- Joins a robot's upper arm to its forearm and houses the forearm's roll drive.
- Datum: where pitch axis y and roll axis x cross; x forward, z up.
- It swings between fork cheeks whose inner faces are at y = ±58. The fork's root is 120 behind the pitch axis.
- Pitch reducer: 80 diameter, mounting face at y = −30.5, twelve M3 on a 74 circle.
- Support bearing: 58 x 7, from y = 49 to 56.
- Roll reducer: 70 diameter, mounting face at x = 50, eight M3 on a 64 circle; two 32 x 7 bearings behind it. The forearm turns from x = 70 on.
- Roll motor: 40 square, 78 long to the rear, flange at x = 19.5, 52.4 below the axis, on a 5 mm plate in front.
- Travel ends on 16 mm buffers in the far cheek, 58 from the pitch axis, y = 46 to 58.
- Pitch input shaft: its nose runs in a 15 x 5 bearing, sunk 4 into the pitch reducer's mounting face.
- Back cover: meets the part at x = −52, four M3. Connection plate on top: underside at z = 55, 68 wide, two M4 at x = −46, y = ±7.
- Setting pins: 4 mm from the far cheek at x = 0, z = 38.5; 3 mm from the forearm at y = 38.5, z = 12.
- Loads: 55 N m in pitch, 46 N m tilting the roll reducer.
- 1,500 a year.

Two reducers at right angles and a motor below them need a hollow block with accurate seats on three sides. The pitch reducer's pot stands into the cavity and shades the room in front of it, so a core could not be pulled out of the back. I cast A356 in a gravity die round a sand core.

The body is 88 mm wide, and round hubs widen it to 112 between the cheeks, which leaves 2 mm each side. Below, a narrower bulge reaches 80 mm down round the motor. Walls are 4.5 mm. The whole back is open, so that motor and plugs go in from there.

The front is milled at x = 68, 2 mm short of the forearm. Tilting puts at most 4 × 46 / (8 × 0.064) = 360 N on one of the roll reducer's M3 screws. A lug on the far side, 14 mm wide, meets the buffers. Each reducer gets a bored pilot 5 mm deep, and the bearings get press seats.

The part in CadQuery (millimetres):

```python
"""Elbow. J3 is its pitch joint and J4 the forearm's roll joint, whose motor is PITCH_MOTOR; J1, J2, J5 and J6 are the robot's other joints."""

import math
import cadquery as cq

NEAR, FAR = -1, 1
STOCK = 1
LEAD_IN = 0.5
CORE_PRINT = 18
PRESS = 0.01
CAST_DRAFT = 1.1
POCKET_DRAFT = 2
GATE_RELIEF = (6, 0.7)  # diameter and depth under a cover's gate, whose vestige stands up to 0.5 proud
PITCH = {3: 0.5, 6: 1}
CLEARANCE = {4: 4.5}
ARM_GAUGE, WRIST_GAUGE, GAUGE_DEPTH = 4, 3, 6
GAUGE_AT = {"J3": 38.5, "J4": (38.5, 12)}
SIZE_17_OUTER, SIZE_17_LENGTH, SIZE_17_CIRCLE, SIZE_17_SCREWS = 80, 26.5, 74, 12
SIZE_14_OUTER, SIZE_14_CIRCLE, SIZE_14_SCREWS = 70, 64, 8
REDUCER_THREAD = 3
BELT_PITCH = 3
PITCH_LINE = 0.38
ROLL_PULLEY_TEETH, ROLL_PULLEY_WIDTH, ROLL_PULLEY_HUB = 40, 6, 6
ROLL_BELT_TEETH, ROLL_BELT_LENGTH, ROLL_BELT_MIDDLE = 32, 213, 9.5
PLATE = 5
ROLL_PLATE_SLOTS = [(-3, -26), (-3, 26)]
B6809_OUTER, B6809_WIDTH = 58, 7
B6804_OUTER, B6804_WIDTH = 32, 7
B696_OUTER, B696_WIDTH = 15, 5
KEEPER, KEEPER_SUNK = 53, 1
ARM_FORK_HUB, ARM_FORK_FACE = 56, 57
NOSE_PROUD = 1
ELBOW_EARTH = (18, -34)
ELBOW_LUG = 7
ELBOW_SEAM, ELBOW_FRONT, ELBOW_HALF, ELBOW_TOP, ELBOW_BEVEL, ELBOW_HUB_R, ELBOW_WALL = -52, 68, 44, 54, 9, 46, 4.5
BULGE_HALF, BULGE_DEPTH, BULGE_BEVEL = 36, 80, 6
ELBOW_SIDE = [(-90, -ELBOW_TOP, 2), (40, -ELBOW_TOP, 30), (90, -42, 2), (90, 42, 2), (32, ELBOW_TOP, 30), (-90, ELBOW_TOP, 2)]
BULGE_SIDE = [(-90, -BULGE_DEPTH, 2), (41, -BULGE_DEPTH, 10), (50, -30, 2), (-90, -30, 2)]
ELBOW_SCREWS = [(z, s * y) for s in (-1, 1) for z, y in ((35, 38.5), (-71, 30))]
ROLL_SEAT, ROLL_MOTOR_X = 50, 19.5  # flexspline face of the J4 reducer; motor flange
USER_PLATE = (-70, -28, 34)
USER_SEAT = 55
USER_POSTS = [(-46, -7), (-46, 7)]
POT_FLOOR = ARM_FORK_FACE - SIZE_17_LENGTH


def lean(height, degrees):
    return height * math.tan(math.radians(degrees))


def polar(radius, degrees):
    return radius * math.cos(math.radians(degrees)), radius * math.sin(math.radians(degrees))


def bolt_circle(diameter, holes):
    return [polar(diameter / 2, (k + 0.5) * 360 / holes) for k in range(holes)]


def spot(plane, x=0, y=0, height=0):
    """The plane, moved to a point on it or above it."""
    return cq.Plane(plane.toWorldCoords((x, y, height)), plane.xDir, plane.zDir)


def side(way, distance, z=0):
    """A plane that looks out of a link's near or far side."""
    return cq.Plane((0, way * distance, z), (1, 0, 0), (0, way, 0))


def across(x):
    return cq.Plane((x, 0, 0), (0, 1, 0), (1, 0, 0))


def hull(circles):
    """Arcs and tangents anticlockwise round circles (x, y, radius); a negative radius is a hollow."""
    rounds = [(cq.Vector(x, y, 0), r) for x, y, r in circles]
    pairs = list(zip(rounds, rounds[1:] + rounds[:1]))
    normals = [math.degrees(math.atan2((b - a).y, (b - a).x) - math.acos((ra - rb) / (b - a).Length)) for (a, ra), (b, rb) in pairs]
    edges = []
    for k, ((a, ra), (b, rb)) in enumerate(pairs):
        start, end = normals[k - 1], normals[k]
        turn = (end - start) % 360 if ra > 0 else -((start - end) % 360)
        edges.append(cq.Edge.makeThreePointArc(*(a + cq.Vector(*polar(ra, start + turn * t)) for t in (0, 0.5, 1))))
        edges.append(cq.Edge.makeLine(a + cq.Vector(*polar(ra, end)), b + cq.Vector(*polar(rb, end))))
    return cq.Wire.assembleEdges(edges)


def cornered(corners, grow=0):
    """An anticlockwise polygon with rounded corners (x, y, radius)."""
    points, circles = [cq.Vector(x, y, 0) for x, y, _ in corners], []
    for k, point in enumerate(points):
        into, onward = (point - points[k - 1]).normalized(), (points[(k + 1) % len(points)] - point).normalized()
        bend = math.copysign(1, into.cross(onward).z)
        radius = bend * max(corners[k][2] + bend * grow, 0.8)
        centre = point + (into + onward).cross(cq.Vector(0, 0, 1)) * ((grow - radius) / (1 + into.dot(onward)))
        circles.append((centre.x, centre.y, radius))
    return hull(circles)


def oblong(x0, x1, y0, y1, radius):
    return [(x0, y0, radius), (x1, y0, radius), (x1, y1, radius), (x0, y1, radius)]


def lofted(corners, levels, plane):
    """A solid through an outline at levels (height, growth)."""
    return cq.Solid.makeLoft([cornered(corners, grow).moved(cq.Location(spot(plane, height=height))) for height, grow in levels], True)


def slab(outline, low, high, plane):
    return cq.Solid.extrudeLinear(outline.moved(cq.Location(spot(plane, height=low))), [], plane.zDir * (high - low))


def drafted(corners, half, bevel=0):
    """A body that leaves a die both ways from its middle, with the outline's size at its sides."""
    levels = [(half - bevel, 0)] + [(half, -bevel)] * bool(bevel)
    return lofted(corners, [(-h, g) for h, g in levels[::-1]] + [(0, lean(half - bevel, CAST_DRAFT))] + levels, cq.Plane.XZ())


def rod(plane, diameter, low, high, draft=0):
    """A round that has its diameter at high, and grows by the draft toward low."""
    base = plane.toWorldCoords((0, 0, low))
    if draft:
        return cq.Solid.makeCone(diameter / 2 + lean(high - low, draft), diameter / 2, high - low, base, plane.zDir)
    return cq.Solid.makeCylinder(diameter / 2, high - low, base, plane.zDir)


def turned(plane, half):
    """A round from half its section (radius, height)."""
    section = cq.Workplane(cq.Plane(plane.origin, plane.xDir, plane.xDir.cross(plane.zDir)))
    return section.polyline(half).close().revolve(360, (0, 0), (0, 1)).val()


def faced(plane, length, width, over=STOCK, radius=1):
    x, y = length / 2, width / 2
    return slab(cornered(oblong(-x, x, -y, y, radius)), 0, over + 0.3, plane)


def pocket(plane, diameter, depth, over=STOCK):
    return rod(plane, diameter, -depth, over + 0.3)


def seat(plane, diameter, depth):
    """A fine bore with a lead-in: H7 for a reducer's pilot, 0.01 under the outer ring's size for a bearing's press seat."""
    top, r = 0.3, diameter / 2
    return turned(plane, [(0, top), (r + LEAD_IN, top), (r + LEAD_IN, 0), (r, -LEAD_IN), (r, -depth), (0, -depth)])


def drilled(plane, points, diameter, depth):
    r = diameter / 2
    half = [(0, 0.3), (r, 0.3), (r, -depth), (0, -depth - lean(r, 20))]
    return [turned(spot(plane, x, y), half) for x, y in points]


def finished(plane, points, diameter, depth, pilot, deep, over=0):
    """Holes with their diameter down to the depth, and the drilled pilot hole below it."""
    top, r = over + 0.3, diameter / 2
    half = [(0, top), (r, top), (r, -depth), (pilot / 2, -depth), (pilot / 2, -deep), (0, -deep - lean(pilot / 2, 20))]
    return [turned(spot(plane, x, y), half) for x, y in points]


def reamed(plane, points, diameter, depth):
    return finished(plane, points, diameter, depth, round(diameter - 0.2, 1), depth + 1)


def tapped(plane, points, thread, depth, over=0):
    pitch = PITCH[thread]
    return finished(plane, points, thread, depth, round(thread - pitch, 2), depth + 2 * pitch, over)


def tip_radius(teeth):
    return teeth * BELT_PITCH / math.tau - PITCH_LINE


def centres():
    """The centre distance at which the J4 belt is taut."""
    straight = ROLL_BELT_LENGTH - BELT_PITCH * (ROLL_BELT_TEETH + ROLL_PULLEY_TEETH) / 2
    step = 2 * (tip_radius(ROLL_PULLEY_TEETH) - tip_radius(ROLL_BELT_TEETH))
    return (straight + math.sqrt(straight ** 2 - 2 * step ** 2)) / 4


CENTRE = [(0, 0)]
ROLL_MOTOR_AT = cq.Plane((ROLL_MOTOR_X, 0, -centres()), (0, 0, 1), (1, 0, 0))


def reducer_pocket(floor, outer, depth):
    """A pilot for a reducer's outer ring, at the floor of a wider pocket."""
    return [pocket(spot(floor, height=depth), outer + 2, depth - 5), seat(spot(floor, height=5), outer, 5)]


def bearing_pair_seat(face, lip):
    """Two bearings between a lip and a keeper ring, which lies under the reducer."""
    floor = 2 * B6804_WIDTH + 1
    return [pocket(face, KEEPER + 0.6, KEEPER_SUNK, 0),
            seat(spot(face, height=-KEEPER_SUNK), B6804_OUTER - PRESS, floor - KEEPER_SUNK),
            pocket(spot(face, height=-floor), B6804_OUTER - 3, lip + 1, 0)]


def support_seat(face):
    return [seat(face, B6809_OUTER - PRESS, B6809_WIDTH), pocket(spot(face, height=-B6809_WIDTH), B6809_OUTER - 4, 4, 0)]


def nose_seat():
    """In the floor of a reducer's pot, with a relief behind the inner ring."""
    floor, depth = side(NEAR, POT_FLOOR), B696_WIDTH - NOSE_PROUD
    return [seat(floor, B696_OUTER - PRESS, depth), pocket(spot(floor, height=-depth), B696_OUTER - 2, 0.5, 0)]


def notch(x, y, radius):
    """A screw's boss or recess, which runs out to the edge."""
    return hull([(x, y, radius), (x, y + math.copysign(12, y), radius + 1)])


ELBOW_BACK = cq.Plane((ELBOW_SEAM, 0, 0), (0, 0, 1), (-1, 0, 0))
ROLL_HUB_X = ROLL_MOTOR_X + ROLL_BELT_MIDDLE - (ROLL_PULLEY_WIDTH + ROLL_PULLEY_HUB) / 2
ROLL_ACCESS = cq.Plane((ROLL_HUB_X, 0, ELBOW_TOP), (1, 0, 0), (0, 0, 1))  # for the key to the J4 pulley's set screw


def elbow_form():
    lug = oblong(ELBOW_HUB_R - 4, ELBOW_FRONT - 2, -ELBOW_LUG, ELBOW_LUG, 2)  # it meets the buffers of J3
    return (
        cq.Workplane(obj=drafted(ELBOW_SIDE, ELBOW_HALF, ELBOW_BEVEL))
        .union(drafted(BULGE_SIDE, BULGE_HALF, BULGE_BEVEL))
        .union(drafted(oblong(ELBOW_SEAM - 9, USER_PLATE[1], ELBOW_TOP - 3, USER_SEAT + STOCK, 1), USER_PLATE[2]))
        .intersect(cq.Workplane(obj=drafted(oblong(ELBOW_SEAM - STOCK, ELBOW_FRONT + STOCK, -100, 100, 2), 50)))
        .union(rod(side(NEAR, 0), 2 * ELBOW_HUB_R, 30, ARM_FORK_HUB, CAST_DRAFT))
        .union(rod(side(FAR, 0), 2 * ELBOW_HUB_R, 30, ARM_FORK_HUB, CAST_DRAFT))
        .union(lofted(lug, [(ELBOW_HALF - 1, 0.1), (ARM_FORK_HUB, -0.2)], side(FAR, 0)))
        .cut(rod(side(NEAR, 0), SIZE_17_OUTER - STOCK, POT_FLOOR + STOCK, ARM_FORK_HUB + 1, -POCKET_DRAFT))
    )


def elbow_section(grow=0):
    """The elbow seen from behind, x upward."""
    half = [(-BULGE_DEPTH, BULGE_HALF - BULGE_BEVEL), (BULGE_BEVEL - BULGE_DEPTH, BULGE_HALF), (1 - ELBOW_TOP, BULGE_HALF),
            (ELBOW_BEVEL - ELBOW_TOP, ELBOW_HALF), (ELBOW_TOP - ELBOW_BEVEL, ELBOW_HALF), (ELBOW_TOP, ELBOW_HALF - ELBOW_BEVEL)]
    return cornered([(x, -y, 6) for x, y in half] + [(x, y, 6) for x, y in half[::-1]], grow)


def elbow_core():
    wall = ELBOW_WALL
    front = cornered(oblong(-44, 44, wall - ELBOW_HALF + 0.5, ELBOW_HALF - wall - 0.5, 14))
    pot = rod(side(NEAR, 0), 91, POT_FLOOR - 7, ARM_FORK_HUB).cut(rod(side(NEAR, 0), 62, POT_FLOOR - 8, POT_FLOOR - 4, 30))
    core = (
        cq.Workplane(obj=slab(elbow_section(-wall), ELBOW_SEAM - 36, CORE_PRINT, ELBOW_BACK))
        .union(slab(front, ELBOW_SEAM - ROLL_SEAT + 7, 0, ELBOW_BACK))
        .cut(cq.Workplane(obj=pot))  # the J3 reducer's pot
        .cut(rod(side(NEAR, 0), B696_OUTER + 9, POT_FLOOR - 7.5, POT_FLOOR))
        .cut(rod(across(ROLL_SEAT), B6804_OUTER + 9, -17, 0))
        .union(rod(side(FAR, 0), 78, 30, ARM_FORK_HUB - 10))
        .union(rod(side(FAR, 0), B6809_OUTER - 6, 30, ARM_FORK_HUB + CORE_PRINT))
        .union(rod(across(ROLL_SEAT), B6804_OUTER - 5, -20, 5))
        .union(rod(across(ROLL_SEAT), SIZE_14_OUTER - 2 * STOCK, STOCK, ELBOW_FRONT - ROLL_SEAT + CORE_PRINT))
    )
    for x, y in ROLL_PLATE_SLOTS:
        core = core.cut(slab(cornered(oblong(x - 5, x + 5, y * 1.15 - 8.5, y * 1.15 + 8.5, 3)), PLATE - STOCK, 17, ROLL_MOTOR_AT))
    for x, y in ELBOW_SCREWS:
        core = core.cut(rod(spot(ELBOW_BACK, x, y), 8, -11, 3))
    return core.cut(slab(notch(*ELBOW_EARTH, 4), -12, 3, ELBOW_BACK))


LEDGE = cq.Plane(ROLL_MOTOR_AT.toWorldCoords((0, 0, PLATE)), (0, 0, 1), (-1, 0, 0))
TOP = cq.Plane((0, 0, USER_SEAT), (1, 0, 0), (0, 0, 1))


def elbow_cuts():
    cuts = [faced(spot(ELBOW_BACK, -12), 144, 94, 2.2), pocket(spot(ELBOW_BACK, -BULGE_DEPTH), *GATE_RELIEF, 0)]
    cuts += [faced(spot(LEDGE, -3), 17, 62, radius=8), faced(across(ELBOW_FRONT), 94, 104, 4)]
    cuts += reducer_pocket(across(ROLL_SEAT), SIZE_14_OUTER, ELBOW_FRONT - ROLL_SEAT) + bearing_pair_seat(across(ROLL_SEAT), 2)
    cuts += reducer_pocket(side(NEAR, POT_FLOOR), SIZE_17_OUTER, SIZE_17_LENGTH - 1) + support_seat(side(FAR, ARM_FORK_HUB))
    return cuts + [faced(spot(TOP, -40), 32, 72, 2)] + nose_seat()


def elbow_holes():
    holes = drilled(TOP, USER_POSTS, CLEARANCE[4], 7)
    holes += tapped(ELBOW_BACK, ELBOW_SCREWS + [ELBOW_EARTH], 3, 7.5) + tapped(LEDGE, ROLL_PLATE_SLOTS, 3, 7)
    holes += tapped(across(ROLL_SEAT), bolt_circle(SIZE_14_CIRCLE, SIZE_14_SCREWS), REDUCER_THREAD, 2.8 * REDUCER_THREAD)
    holes += tapped(side(NEAR, POT_FLOOR), bolt_circle(SIZE_17_CIRCLE, SIZE_17_SCREWS), REDUCER_THREAD, 2.8 * REDUCER_THREAD)
    holes += reamed(side(FAR, ARM_FORK_HUB, GAUGE_AT["J3"]), CENTRE, ARM_GAUGE, GAUGE_DEPTH)
    holes += reamed(across(ELBOW_FRONT), [GAUGE_AT["J4"]], WRIST_GAUGE, GAUGE_DEPTH)
    return holes + tapped(ROLL_ACCESS, CENTRE, 6, 7, 1)


elbow = elbow_form().cut(elbow_core())
for tool in elbow_cuts() + elbow_holes():
    elbow = elbow.cut(cq.Workplane(obj=tool))

result = elbow
```
